Design the centre of a four-armed star handle that turns a clamping spindle.

Spindle side: the spindle ends in a shoulder, 11.5 mm across, and an 11 mm tenon, 24 mm long. A 4 mm spring pin, 36 mm long, goes across the tenon, 12 mm from the shoulder. Your part sits on the shoulder.

Arm side: four stainless 304 rods of 12 mm diameter, 90 degrees apart, are welded in with their last 8 mm let into your part. They lean 12 degrees away from the spindle, to keep knuckles off the parts below. Their axes leave your part's surface 46 mm above the shoulder.

A user may push one arm with 150 N, 125 mm from the axis. The handle is gripped with bare or gloved hands and wiped with ethanol. We need 300 a year.

The rods are 304 and welded, so the hub is 304 too, turned from 40 mm bar and then drilled.

Its upper 20 mm is a cone of 12 degrees. The rods lean by the same angle, so each stands square on the surface: the drill starts without wandering, and the weld has an even edge all round. The holes are 12.3 mm wide and 8 deep. In a 40 mm hub about 5 mm of metal remains between their inner ends; in a 30 mm hub they would run into each other.

From below, an 11 mm bore takes the tenon. It is 26 mm deep, so the hub lands on the shoulder and not on the tenon's end. The shoulder gives it a ring only 0.25 mm wide, so the bore's lower edge is deburred by 0.1 mm at most and not chamfered. The hole for the pin goes right through. A push of 150 N gives 18.8 N m, or 1.7 kN on each side of the pin, and presses the hub's wall with about 34 MPa. The total length is 56 mm.

The part in FreeCAD (millimetres):

```python
"""Hub."""

from math import radians, tan

import FreeCAD as App
import Part
from FreeCAD import Vector

TENON_D = 11
TENON_L = 24
HUB_D = 40
HUB_L = 56
HUB_CONE = 20
CROSS_PIN = 4
CROSS_PIN_Z = 12
SPOKE_TILT = 12
SPOKE_HOLE = 12.3
SPOKE_SEAT = 8
SPOKE_ROOT = Vector(HUB_D / 2 - HUB_CONE / 2 * tan(radians(SPOKE_TILT)), 0, HUB_L - HUB_CONE / 2)
SPOKES = [
    App.Placement(Vector(), App.Rotation(Vector(0, 0, 1), a))
    * App.Placement(SPOKE_ROOT, App.Rotation(Vector(0, 1, 0), 90 - SPOKE_TILT))
    for a in (0, 90, 180, 270)
]


def disc(d, z0, z1):
    return Part.makeCylinder(d / 2, z1 - z0, Vector(0, 0, z0))


def turned(*points):
    outline = [Vector(x, 0, z) for x, z in points]
    face = Part.Face(Part.makePolygon(outline + outline[:1]))
    return face.revolve(Vector(0, 0, 0), Vector(0, 0, 1), 360)


r = HUB_D / 2
hub = turned((0, 0), (r - 1, 0), (r, 1), (r, HUB_L - HUB_CONE), (r - HUB_CONE * tan(radians(SPOKE_TILT)), HUB_L), (0, HUB_L))
hub = hub.cut(disc(TENON_D, 0, TENON_L + 2))
hub = hub.cut(Part.makeCylinder(CROSS_PIN / 2, 2 * HUB_D, Vector(0, -HUB_D, CROSS_PIN_Z), Vector(0, 1, 0)))
for spoke in SPOKES:
    hub = hub.cut(disc(SPOKE_HOLE, -SPOKE_SEAT, 1).transformed(spoke.toMatrix()))

result = hub
Part.show(result)
```
